Please design the shroud round a small reversible ROV propeller. It also carries the motor from the vehicle's frame.

Datum: the propeller's axis, z = 0 midway between the frame screws, z positive toward the propeller. The propeller is 96 mm across and turns at z 4 to 14. The motor stands on three pillars at z -19, at 0, 120 and 240 degrees. They end flat, 51 mm from the axis, in hexagons 9.2 mm over corners. Shoulder screws, 5 mm across and 4 mm long under an 8 mm head, tighten onto those ends. The shroud is slid on over the fitted pillars, toward negative z.

Two flat frame arms, 4 mm thick, touch the shroud 58 mm from the axis at +30 and -30 degrees, each with M4 x 12 screws at z -20 and +20. Thrust peaks at 60 N either way. Sea water, sand; 60 a year.

Sixty a year don't pay for a mould, so the shroud is turned from acetal tube, which doesn't corrode and holds a thread.

The arms fix the outside at 116 mm. A 99 mm bore leaves 1.5 mm round the propeller and an 8.5 mm wall. M4 x 12 screws reach 8 mm into it and stop short of the bore. Thrust pulls on each with 60 x 50 / 40 / 2 = 38 N. Length is 66 mm, and both mouths flare because the flow reverses.

The pillars reach past the bore, so three flat ways, 16 mm wide and 51.1 mm from the axis, run in from the motor's end and let them slide home. Counterbores leave 3.9 mm of plastic under each screw head. The 4 mm shoulder is longer, so the screw tightens on metal and the acetal can't creep under preload. Each screw passes 20 N to the plastic, about 1 MPa.

The model, in CadQuery:

```python
"""Duct."""

from math import cos, radians, sin
import cadquery as cq

DUCT_D, DUCT_BORE, DUCT_L = 116, 99, 66
DUCT_R, DUCT_END = DUCT_D / 2, DUCT_L / 2
STRUT_Z = -19
STRUT_ANGLES = (0, 120, 240)
STRUT_END_R = 51
SHOULDER_D = 5
SHOULDER_L = 4
STRUT_SEAT_R = STRUT_END_R + SHOULDER_L
STRUT_COUNTERBORE_D = 9
STRUT_HOLE_D = SHOULDER_D + 0.1
LAND_R, LAND_W, LAND_CORNER, LAND_END = STRUT_END_R + 0.1, 16, 3, STRUT_Z + 5  # flat ways from the duct's inlet, up which the struts slide
ARM_ANGLE = 30
ARM_SCREW_Z = 20


def mouth(at, out):
    """The mouth of a hole, and the seat of its screw: z points out of the work."""
    return cq.Workplane(cq.Plane(origin=at, xDir=(0, 0, 1), normal=out))


def polar(r, angle):
    return r * cos(radians(angle)), r * sin(radians(angle))


def radial(r, angle, z):
    return mouth((*polar(r, angle), z), (*polar(1, angle), 0))


DUCT_TAPS = [radial(DUCT_R, angle, z) for angle in (-ARM_ANGLE, ARM_ANGLE) for z in (-ARM_SCREW_Z, ARM_SCREW_Z)]
DUCT_STRUTS = [radial(DUCT_R, angle, STRUT_Z) for angle in STRUT_ANGLES]

duct = (
    cq.Workplane("XZ")
    .moveTo((DUCT_D - 5) / 2, -DUCT_END)
    .radiusArc((DUCT_R, -DUCT_END + 2.5), -2.5)
    .lineTo(DUCT_R, DUCT_END - 8)
    .lineTo((DUCT_D - 3) / 2, DUCT_END)
    .lineTo((DUCT_BORE + 6) / 2, DUCT_END)
    .lineTo(DUCT_BORE / 2, DUCT_END - 10)
    .lineTo(DUCT_BORE / 2, -DUCT_END + 9)
    .radiusArc(((DUCT_D - 8) / 2, -DUCT_END), -11.5)
    .close()
    .revolve(360, (0, 0, 0), (0, 1, 0))
)

for strut in DUCT_STRUTS:
    duct = duct.copyWorkplane(strut).cboreHole(STRUT_HOLE_D, STRUT_COUNTERBORE_D, DUCT_R - STRUT_SEAT_R, 12)

lands = (
    cq.Workplane("XY", origin=(0, 0, LAND_END - DUCT_END))
    .polarArray(LAND_R - LAND_W / 2, 0, 360, len(STRUT_ANGLES))
    .box(LAND_W, LAND_W, DUCT_END, centered=(True, True, False))
    .edges("|Z")
    .fillet(LAND_CORNER)
)
duct = duct.cut(lands)

for tap in DUCT_TAPS:
    duct = duct.copyWorkplane(tap).hole(4, 12)

result = duct
```
